An operator's console on a robot is made of a front frame and a back. This is the back: it closes the console and fixes it to the machine.

Datum: joint plane between front and back, behind the middle of the console's screen; u across, v up.
- The front's outline is 486 mm wide, from v -118 to +92 mm, with corners of 22 mm.
- The front has four screw bosses that end in the joint plane, at u ±222, v -92 and +20 mm.
- The machine's wall is 4 mm plastic, parallel, 34 mm behind. It has screw holes at u ±140, v -80 and +20 mm, and a 20 mm lead hole at u 0, v -50 mm.
- All screws are 3.5 x 13 mm tapping screws.
- Switches reach 12 mm behind the joint plane; leads need room behind them.
- Two grip pads stick on the back at u ±216, v -48 mm, each with a lead.
- People push with 150 N.
- 500 a year.

The back needs screw points facing both ways, and forming from sheet cannot give those. It is injection moulded in ABS with a 3 mm wall.

A 13 mm screw cannot cross a 34 mm deep tray. So four conical wells run in from the back and end in a 3 mm floor at the joint plane, with a 4 mm hole. The screw goes through that floor and has 10 mm left for the front's boss.

Toward the machine, four bosses stand 8 mm into the tray. With the wall they give 11 mm of depth. After the 4 mm sheet a screw reaches 9 mm in.

The sides slope in by 4 mm over the depth, so that the part leaves its mould, and the back edge is rounded to 9 mm for the hands. Behind the switches 19 mm stay free for leads. They leave through a 20 mm hole, and each grip pad has one of 5 mm.

CAD program (FreeCAD, mm):

```python
"""Console tray."""

import math

import FreeCAD as App
import Part
from FreeCAD import Vector

Z = Vector(0, 0, 1)
SIDES = (1, -1)


def tan(angle):
    return math.tan(math.radians(angle))


def grid(us, vs):
    return [(u, v) for u in us for v in vs]


def box(u0, u1, v0, v1, r, z):
    """A rounded rectangle at height z."""
    return Part.Wire([
        Part.makeLine(Vector(u0 + r, v0, z), Vector(u1 - r, v0, z)),
        Part.makeCircle(r, Vector(u1 - r, v0 + r, z), Z, 270, 360),
        Part.makeLine(Vector(u1, v0 + r, z), Vector(u1, v1 - r, z)),
        Part.makeCircle(r, Vector(u1 - r, v1 - r, z), Z, 0, 90),
        Part.makeLine(Vector(u1 - r, v1, z), Vector(u0 + r, v1, z)),
        Part.makeCircle(r, Vector(u0 + r, v1 - r, z), Z, 90, 180),
        Part.makeLine(Vector(u0, v1 - r, z), Vector(u0, v0 + r, z)),
        Part.makeCircle(r, Vector(u0 + r, v0 + r, z), Z, 180, 270),
    ])


def holes(d, points, z, depth):
    return [Part.makeCylinder(d / 2, depth, Vector(x, y, z)) for x, y in points]


TRAY_H = 34
TRAY_SCREWS = grid((-140, 140), (-80, 20))
CONSOLE_W, CONSOLE_V, MOULD_T = 243, (-118, 92), 3
BEZEL_BOSSES = grid((-222, 222), (-92, 20))
GRIP_AT = [(s * 216, -48) for s in SIDES]
RIM_R = 22


def cone(r, points, z0, z1, slope):
    """Bosses and core pins with draft: radius r at z0."""
    height = z1 - z0
    return [Part.makeCone(r, r + height * tan(slope), height, Vector(x, y, z0)) for x, y in points]


def rim(by, z):
    """The console's rim with each side moved inward."""
    return box(-CONSOLE_W + by, CONSOLE_W - by, -CONSOLE_V[1] + by, -CONSOLE_V[0] - by, RIM_R - by, z)


def tray_form(w=0):
    """Lies on its rim; the console's v runs along -y here."""
    height = TRAY_H - w
    form = Part.makeLoft([rim(w, 0), rim(w + 4, height)], True, True)
    top = [e for e in form.Edges if e.CenterOfMass.z > height - 0.01]
    form = form.makeFillet(9 - w, top)
    wells = [(u, -v) for u, v in BEZEL_BOSSES]
    if w:
        return form.cut(cone(4.5 + w, wells, 0, TRAY_H, 1.5))
    return form.cut(cone(4.5, wells, MOULD_T, TRAY_H + 1, 1.5))


floor, bosses = TRAY_H - MOULD_T, [(u, -v) for u, v in TRAY_SCREWS]
tray = tray_form().cut(tray_form(MOULD_T))
tray = tray.fuse(cone(3.6, bosses, floor - 8, floor + 0.1, 1)).removeSplitter()
tray = tray.cut(
    cone(1.5, bosses, floor - 8, TRAY_H, -0.5)
    + holes(4, [(u, -v) for u, v in BEZEL_BOSSES], 0, MOULD_T)
    + holes(20, [(0, 50)], floor - 1, 5)
    + holes(5, [(u, -v) for u, v in GRIP_AT], floor - 1, 5)
)

result = tray.removeSplitter()
Part.show(result)
```
